- We need 400 a year of the long beam that closes the front or rear of a cabinet's plinth and takes the forks of a truck.
- Datum: middle of its length, outer face, pad.
- Ends: it fits between two plinth sides, 1,540 mm apart and 205 mm high.
- Middle: a cross tie, 205 mm high, meets it 50 mm behind the outer face.
- Top: the body's edge rests on it at 205 mm.
- Forks and site cables need clear passages of 180 x 110 mm, centred 105 mm up, at 210 and 532 mm either side of the middle.
- A flat cover lies on the outer face. Its M6 screws enter at 420 and 645 mm either side of the middle, 58 mm up, and no nut can be held behind them.
- Lifting load: 1,000 kg on two forks and two beams, 9.8 kN / 4 = 2.5 kN at each fork.
- Outdoors, close to wet ground.

A channel suits a beam that must be tall, open for forks and flat outside. It is folded from 3 mm mild steel, 1,540 mm long and 205 mm high, and welded between the plinth sides before coating.

Both flanges are 50 mm wide and point inward, so they meet the tie edge to edge, the lower one lies on the pad and the upper one carries the body.

The four fork windows are laser cut in the web, with 10 mm corner radii. They leave 45 mm of web above them. Together with the upper flange this strip forms an angle, which takes the 2.5 kN of a fork. The windows stand in pairs about the middle, so the same piece serves front and rear and the forks run straight through.

The cover's four threads are tapped directly into the web. In 3 mm an M6 has three turns, enough for a light cover, and no loose nuts are needed.

The model, in CadQuery:

```python
"""Plinth beam."""

import cadquery as cq

HEAVY = 3
WIDTH = 1680
PLINTH_H, PLINTH_FOOT, PLINTH_FLANGE = 205, 70, 50
PLINTH_SPAN = WIDTH - 2 * PLINTH_FOOT
PLINTH_SCREW_X, PLINTH_SCREW_Z = (-645, -420, 420, 645), 58

outside = (
    cq.Workplane("XY")
    .box(PLINTH_SPAN, PLINTH_FLANGE, PLINTH_H, centered=(True, False, False))
    .edges("|X and <Y")
    .fillet(2 * HEAVY)
)
inside = (
    cq.Workplane("XY", origin=(0, HEAVY, HEAVY))
    .box(PLINTH_SPAN, PLINTH_FLANGE - HEAVY, PLINTH_H - 2 * HEAVY, centered=(True, False, False))
    .edges("|X and <Y")
    .fillet(HEAVY)
)

# for forks and cables
windows = (
    cq.Workplane("XZ")
    .pushPoints([(x, 105) for x in (-532, -210, 210, 532)])
    .rect(180, 110)
    .extrude(-HEAVY)
    .edges("|Y")
    .fillet(10)
)
screws = (
    cq.Workplane("XZ")
    .pushPoints([(x, PLINTH_SCREW_Z) for x in PLINTH_SCREW_X])
    .circle(6 / 2)
    .extrude(-HEAVY)
)

result = outside.cut(inside).cut(windows).cut(screws)
```
